Design the outer walls and rear roof of a 4U power shelf. Installers drop cables in from above and lead them out at either side. Datum: x middle, y back from the front face, z up from the underside; mm.
- Tray and rear wall fit inside x ±216.8; the rear wall ends at y 388, its top at z 173.8.
- Roof no higher than z 175; rack posts at x ±225, with 2 mm ears and screw heads between.
- M4 screws, both walls (y,z): (36,54.5) (52,54.5) (180,54.5) (300,54.5) (24,163.5) (51,163.5) (113,78) (113,112) (376,60) (376,160); right wall also (193,156) (219,156) (256,156) (296,156).
- Panel pivots M5 (10,62.5); 7.1 mm stop posts (19.5,73).
- Left wall, M3 standoffs: (251,103) (321,103) (251,158) (321,158) (197,153) (222,153).
- Top (x,y), M3 standoffs: (±211,167) (±211,184); M3 screws: (±211,71) (±211,263) (±211,313).
- The front panel's folded top edge lies between the walls at y 0 to 12, up to z 175.
- Carrier feet reach z 120 at y 99 to 120.
- Each side exit gets a closing plate, screwed from outside with M4 at (70,155) (164,155), and a clip-on edge guard for 1.2 sheet.
- 3,000 yearly.

One folded piece forms both walls and the rear roof, so the roof ties the walls without extra joints. It is 1.2 galvanised steel, turret-punched with the inside face up, then folded: the roof's lip first, then each wall.

The roof covers y 257 to 388. In front of that the top is open for cables between 13 mm flanges, which keep the wall tops straight. The roof's free edge turns down 9, so it is stiff and shows no raw edge to the cables.

Each wall has a cable notch 80 wide, open at the top. Its floor is at z 130, 10 above the carrier's feet, and its lower corners have a 25 radius so that the clip-on edge guard can follow them. The guard keeps the raw edge off the cables, and must be on before any are laid. The flange corners at the notch are rounded 3.

The closing plates' M4 screws run in extruded collars, as plain 1.2 sheet holds under two turns. Other screws pass through clearance holes into the parts inside. Standoffs and stop posts press into plain holes.

CAD program (FreeCAD, mm):

```python
"""Shell."""

import FreeCAD as App
import Part
from FreeCAD import Vector

SIDES = (-1, 1)

T = 1.2
COLLAR_H = 1.3
CLEAR = {3: 3.4, 4: 4.5, 5: 5.5, 6: 6.6, 8: 9}
STANDOFF_D = 4.2
WALL, DEPTH, TOP, SKIRT = 218, 388, 175, 46
SHOULDER = TOP - 3.5
OPENING, COVER_Y, LIP = 205, 257, 9
NOTCH_Y, NOTCH_W, NOTCH_Z, NOTCH_R = 117, 80, 130, 25
TOP_HOLE_X, TOP_HOLE_YS, TOP_STANDOFF_YS, FLANGE_R = 211, (71, 263, 313), (167, 184), 3
COVER_PITCH = 94
COVER_SCREW_Z = 155
DOOR_D = 12
PIVOT_Y, PIVOT_Z, PIVOT_D = 10, 62.5, 5
DOOR_TAIL = 7
DOOR_STOP_D = 7.1
FOOT_Y = 113
SIGNAL_HOLES = [(x, y) for x in (5, 75) for y in (5, 60)]
SIGNAL_Y, SIGNAL_Z = 246, 98

# places on the side walls, as (y, z)
RIM_SCREW_Z, EAR_SCREW_YS = 54.5, (36, 52)
EAR_LOW = [(y, RIM_SCREW_Z) for y in EAR_SCREW_YS]
STRIP_SCREW_YS = (24, 51)
EAR_HIGH = [(y, 163.5) for y in STRIP_SCREW_YS]
PIVOTS = [(PIVOT_Y, PIVOT_Z)]
DOOR_STOPS = [(PIVOT_Y + 9.5, PIVOT_Z + DOOR_TAIL + DOOR_STOP_D / 2)]
DECK_SCREWS = [(180, RIM_SCREW_Z), (300, RIM_SCREW_Z)]
CARRIER_SCREWS = [(FOOT_Y, 78), (FOOT_Y, 112)]
REAR_SCREWS = [(376, 60), (376, 160)]
BRACKET_SCREWS = [(y, 156) for y in (193, 219, 256, 296)]
COVER_SCREWS = [(NOTCH_Y + s * COVER_PITCH / 2, COVER_SCREW_Z) for s in SIDES]
SIGNAL_STANDOFFS = [(SIGNAL_Y + x, SIGNAL_Z + y) for x, y in SIGNAL_HOLES]
OPTION_STANDOFFS = [(y, 153) for y in (197, 222)]  # for an optional board

# places on the top, as (x, y)
TOP_STANDOFFS = [(s * TOP_HOLE_X, y) for s in SIDES for y in TOP_STANDOFF_YS]
TOP_HOLES = [(s * TOP_HOLE_X, y) for s in SIDES for y in TOP_HOLE_YS]


def block(xs, ys, zs):
    size = [max(v) - min(v) for v in (xs, ys, zs)]
    return Part.makeBox(*size, Vector(min(xs), min(ys), min(zs)))


def round_edges(body, r, middles):
    """Fillet the edges that have their middles at the given points."""
    edges = [e for e in body.Edges
             if any((e.CenterOfMass - m).Length < 0.01 for m in middles)]
    return body.makeFillet(r, edges)


def wall_holes(body, spots, d, sides=SIDES, reach=7):
    return body.cut([
        Part.makeCylinder(d / 2, 2 * reach, Vector(s * WALL - reach, y, z), Vector(1, 0, 0))
        for s in sides for y, z in spots
    ])


def top_holes(body, spots, d, reach=7):
    return body.cut([
        Part.makeCylinder(d / 2, 2 * reach, Vector(x, y, TOP - reach)) for x, y in spots
    ])


# Folded top and side walls, with an inside bend radius of T
inside = WALL - T
bend = 2 * T
outer = block((-WALL, WALL), (0, DEPTH), (SKIRT, TOP))
outer = round_edges(outer, bend, [Vector(s * WALL, DEPTH / 2, TOP) for s in SIDES])
inner = block((-inside, inside), (0, DEPTH), (SKIRT, TOP - T))
inner = round_edges(inner, T, [Vector(s * inside, DEPTH / 2, TOP - T) for s in SIDES])
shell = outer.cut(inner)

shell = shell.cut(block((-OPENING, OPENING), (0, COVER_Y + 8), (SHOULDER, TOP)))
shell = shell.cut(block((-WALL, WALL), (0, DOOR_D), (SHOULDER, TOP)))

# Folded lip at the rear of the opening
lip_xs = (-(OPENING - 3), OPENING - 3)
outer = block(lip_xs, (COVER_Y, COVER_Y + 8), (TOP - LIP, TOP))
outer = round_edges(outer, bend, [Vector(0, COVER_Y, TOP)])
inner = block(lip_xs, (COVER_Y + T, COVER_Y + 8), (TOP - LIP, TOP - T))
inner = round_edges(inner, T, [Vector(0, COVER_Y + T, TOP - T)])
shell = shell.fuse(outer.cut(inner)).removeSplitter()

# The cable notch of the side walls
notch_ys = [NOTCH_Y + s * NOTCH_W / 2 for s in SIDES]
notch = block((-WALL, WALL), notch_ys, (NOTCH_Z, NOTCH_Z + 100))
notch = round_edges(notch, NOTCH_R, [Vector(0, y, NOTCH_Z) for y in notch_ys])
shell = shell.cut(notch)
shell = round_edges(
    shell, FLANGE_R,
    [Vector(s * OPENING, y, TOP - T / 2) for s in SIDES for y in notch_ys],
)

shell = wall_holes(shell, EAR_LOW + EAR_HIGH + DECK_SCREWS + CARRIER_SCREWS + REAR_SCREWS, CLEAR[4])
shell = wall_holes(shell, BRACKET_SCREWS, CLEAR[4], [1])
shell = wall_holes(shell, PIVOTS, CLEAR[PIVOT_D])
shell = wall_holes(shell, DOOR_STOPS, DOOR_STOP_D)
shell = wall_holes(shell, SIGNAL_STANDOFFS + OPTION_STANDOFFS, STANDOFF_D, [-1])
shell = top_holes(shell, TOP_STANDOFFS, STANDOFF_D)
shell = top_holes(shell, TOP_HOLES, CLEAR[3])

# Extruded and tapped holes
shell = shell.fuse([
    Part.makeCylinder((4 + T) / 2, COLLAR_H, Vector(s * inside, y, z), Vector(-s, 0, 0))
    for s in SIDES for y, z in COVER_SCREWS
])
shell = wall_holes(shell, COVER_SCREWS, 4)

result = shell.removeSplitter()
Part.show(result)
```
